- Handle for the main clutch of a walk-beside tracked machine. The operator stands on the left and lifts it to stop.
- Datum: the clutch axis, which runs across. Forward distances are with the handle level.
- Socket: 16.1 mm bore, 34 mm deep, from 62 to 96 mm ahead, with a 6 mm cross pin, upright when the handle is level, 14 mm from its bottom.
- A hook catches the handle from below at 160 mm ahead; it must be straight there.
- A body panel's front lies 185 mm ahead, from 119 mm left of the socket outward. A hand needs 40 mm in front of it.
- The grip is a push-on knob for 16 mm rod; the rod under it should end 300 to 350 mm to the left.
- Swing 25°, from 12° below level to 13° above; 100 N at the knob.
- 300 a year, outdoors.

Socket and knob both take 16 mm rod, so the handle is one piece of S355 bar with a single bend and one cross-drilled hole, zinc-plated against rain.

The first straight is 140 mm. It fills the socket and runs past the hook to 202 mm. An 80° bend of 36 mm radius then leads into 303 mm to the left, ending 328 mm out. Stopping short of 90° slants the grip forward, and even at the panel's inner edge over 50 mm stay free for knuckles.

The sideways reach makes 100 N twist the rod with 33 N m and bend it with 19 N m at the socket's mouth. Together that is about 86 MPa. The 6 mm pin hole sits deep in the socket, where little bending is left; even if it halved the section in torsion, shear would stay near 80 MPa.

The part in FreeCAD (millimetres):

```python
"""Clutch handle.

x runs forward from the socket's bottom, 62 mm ahead of the clutch axis, y to the left and z up.
"""

import FreeCAD as App
import Part
from FreeCAD import Vector

HANDLE_PIN = (6, 14)
HANDLE_D = 16
THROUGH = 400
CLUTCH_HANDLE = (HANDLE_D, 140, 80, 36, 303)


def drill(shape, points, d):
    """Holes right through, along z."""
    for x, y in points:
        shape = shape.cut(Part.makeCylinder(d / 2, THROUGH, Vector(x, y, -THROUGH / 2)))
    return shape


d, first, angle, radius, second = CLUTCH_HANDLE
pin = HANDLE_PIN

X, Z = Vector(1, 0, 0), Vector(0, 0, 1)
section = Part.Face(Part.Wire(Part.makeCircle(d / 2, Vector(0, 0, 0), X)))
lead = section.extrude(X * first)

centre = Vector(first, radius, 0)
bend_start = section.translated(X * first)
bend = bend_start.revolve(centre, Z, angle)

bend_end = bend_start.rotated(centre, Z, angle)
direction = App.Rotation(Z, angle).multVec(X)
grip = bend_end.extrude(direction * second)

piece = lead.multiFuse([bend, grip]).removeSplitter()
piece = drill(piece, [(pin[1], 0)], pin[0])

result = piece
Part.show(result)
```
